A phone on the wearer's chest films the ground ahead of a walking exoskeleton. It sits in a bought clip, and this part holds the clip to the chest strap. About 20 a year.

- Strap: webbing 38 mm high and 1.5 mm thick, upright across the chest.
- Clip: it ends in a knuckle 15 mm in diameter and 8 mm wide, with a 4.5 mm cross hole. Its flat back stands 14 mm in front of that hole.
- Phone and clip weigh 0.23 kg, with their centre about 22 mm ahead of the hole.
- The phone must tilt from level to 45° down, be set by hand without tools, and stay put while walking. Changing the tilt mustn't loosen it.

The phone's weight asks only 0.23 x 9.81 x 0.022 = 0.05 N m at the pivot, so a hand-tightened friction joint will hold it.

A fork takes the clip's knuckle in an 8 mm gap. One cheek is 8 mm thick and holds an M4 threaded insert. The other is only 3 mm thick, so a thumb screw can bend it onto the knuckle. The screw's head bears on this cheek and not on the clip, so tilting the phone can't turn the screw.

The pivot stands 28 mm ahead of the strap. There the clip's back clears the plate's lower edge down to 73°. The plate is 44 x 44 x 4 mm, a little higher than the strap, and two rivets 32 mm apart stop it from turning. The fork's root is 28 mm high and tapers to the pivot.

Nylon is tough enough to flex at the thin cheek, and printing it from powder makes fork and plate in one piece without a tool.

CAD program (OpenSCAD, mm):

```openscad
// Camera base. x forward from the strap; the screw draws the fork's thin cheek onto the clip's knuckle, so tilting can't turn the screw.

$fn = 96;

CLEAR_M4 = 4.5;
RIVET_HOLE = 4.2;
MOUNT_REACH = 28;
MOUNT_BASE = [4, 44, 44];
MOUNT_RIVET_Y = 16;
MOUNT_KNUCKLE = [15, 8];
MOUNT_CHEEK = 3;
SCREW_HOLE = 5;
CORNER_R = 6;
ROOT_HALF = 14;

thick = MOUNT_BASE[0];
wide = MOUNT_BASE[1];
high = MOUNT_BASE[2];
knuckle_d = MOUNT_KNUCKLE[0];
knuckle_w = MOUNT_KNUCKLE[1];

module plate() {
    rotate([90, 0, 90])
        linear_extrude(thick)
            difference() {
                offset(r = CORNER_R)
                    square([wide - 2 * CORNER_R, high - 2 * CORNER_R], center = true);
                for (way = [-1, 1])
                    translate([way * MOUNT_RIVET_Y, 0])
                        circle(d = RIVET_HOLE);
            }
}

// One side of the fork, from y0 to y1, rooted in the plate.
module cheek(y0, y1, hole_d) {
    translate([0, y1, 0])
        rotate([90, 0, 0])
            linear_extrude(y1 - y0)
                difference() {
                    union() {
                        polygon([
                            [thick / 2, -ROOT_HALF],
                            [thick, -ROOT_HALF],
                            [MOUNT_REACH, -knuckle_d / 2],
                            [MOUNT_REACH, knuckle_d / 2],
                            [thick, ROOT_HALF],
                            [thick / 2, ROOT_HALF]
                        ]);
                        translate([MOUNT_REACH, 0])
                            circle(d = knuckle_d);
                    }
                    translate([MOUNT_REACH, 0])
                        circle(d = hole_d);
                }
}

union() {
    plate();
    cheek(-knuckle_w, 0, SCREW_HOLE);
    cheek(knuckle_w, knuckle_w + MOUNT_CHEEK, CLEAR_M4);
}
```
